- Job: hold one side of a small pilot's camera in the nose of a quadcopter, so that its tilt can be set by hand and stays put.
- Datum: the camera's tilt axis, which runs across the aircraft.
- The camera is 19 mm wide, with an M2 thread 5 mm deep in each side on the axis. A soft washer 0.5 mm thick and 10 mm across lies against it, so this part's inner face is 10 mm from the middle of the aircraft.
- Lower plate: top face 14 mm below the axis, 3 mm thick. Upper plate: underside 18 mm above the axis, 2 mm thick. Each has a slot 13.5 x 2.2 mm, centred on the axis and running fore and aft.
- Room: 16 mm ahead of the axis, 23 mm behind.
- The camera weighs 9 g and sees 89 m/s² at full thrust; knocks in crashes.
- Quantity: 4,000 a year.

Full thrust puts only 0.009 x 89 = 0.8 N on the camera, so stiffness and a good seat matter more than strength. A flat plate, routed from 2 mm phenolic laminate, is enough and fits the 2.2 mm slots.

It is 30 mm long and 32 mm high, filling the space between the plates. One 12 mm tab at the top and one at the bottom locate it, so it needs no screws of its own. They stop 0.1 mm short of the plates' outer faces. Round reliefs of 2.2 mm beside the tabs let the shoulders sit flat, and the shoulders keep the cheek from rocking.

The tilt axis gets a plain 2.2 mm hole. An M2 screw through it is both pivot and clamp: it squeezes the soft washer against the camera, and friction holds the angle. Two windows, 20 x 4 mm, lie above and below the hole, clear of the washer's 10 mm face.

CAD program (CadQuery, mm):

```python
"""Camera cheek. x runs aft, y up from the lower plate's top face, z through the thickness. The tilt axis is at x = -72, y = 14."""

import cadquery as cq

FOOT_H = 8
ARM_T = 6
PLATE_T = 3
THIN_T = 2
STANDOFF_L = 32
ARM_Z = FOOT_H
ARM_TOP = ARM_Z + ARM_T
DECK_Z = ARM_TOP + PLATE_T
M2_HOLE = 2.2
EDGE_R = 1.5
TAB_L = 12
TAB_SHORT = 0.1
RELIEF_D = 2.2
CAMERA_Y, CAMERA_Z = -72, 31
CHEEK_FRONT, CHEEK_REAR, CHEEK_TAB = -86, -56, -72
CHEEK_WINDOW_L, CHEEK_WINDOW_H, CHEEK_WINDOWS = 20, 4, (5.5, 25)
LEAD_IN = 0.3


def tabbed_outline(front, rear, tab):
    """An upright plate between the bottom and top plates, with relieved tabs into both."""
    low, high = TAB_SHORT - PLATE_T, STANDOFF_L + THIN_T - TAB_SHORT
    left, right = tab - TAB_L / 2, tab + TAB_L / 2
    r = RELIEF_D / 2
    return (
        cq.Workplane("XY")
        .moveTo(front, 0)
        .lineTo(left - RELIEF_D, 0)
        .threePointArc((left - r, r), (left, 0))
        .lineTo(left, low)
        .lineTo(right, low)
        .lineTo(right, 0)
        .threePointArc((right + r, r), (right + RELIEF_D, 0))
        .lineTo(rear, 0)
        .lineTo(rear, STANDOFF_L)
        .lineTo(right + RELIEF_D, STANDOFF_L)
        .threePointArc((right + r, STANDOFF_L - r), (right, STANDOFF_L))
        .lineTo(right, high)
        .lineTo(left, high)
        .lineTo(left, STANDOFF_L)
        .threePointArc((left - r, STANDOFF_L - r), (left - RELIEF_D, STANDOFF_L))
        .lineTo(front, STANDOFF_L)
        .close()
    )


windows = (
    cq.Workplane("XY")
    .pushPoints([((CHEEK_FRONT + CHEEK_REAR) / 2, z) for z in CHEEK_WINDOWS])
    .rect(CHEEK_WINDOW_L, CHEEK_WINDOW_H)
    .extrude(THIN_T)
    .edges("|Z")
    .fillet(EDGE_R)
)

cheek = (
    tabbed_outline(CHEEK_FRONT, CHEEK_REAR, CHEEK_TAB)
    .extrude(THIN_T)
    .edges("|Z and (<X or >X)")
    .fillet(EDGE_R)
    .edges("|Z and (<Y or >Y)")
    .fillet(LEAD_IN * 2)
    .cut(windows)
    .faces(">Z")
    .workplane(origin=(CAMERA_Y, CAMERA_Z - DECK_Z, 0))
    .hole(M2_HOLE)
)

result = cheek
```
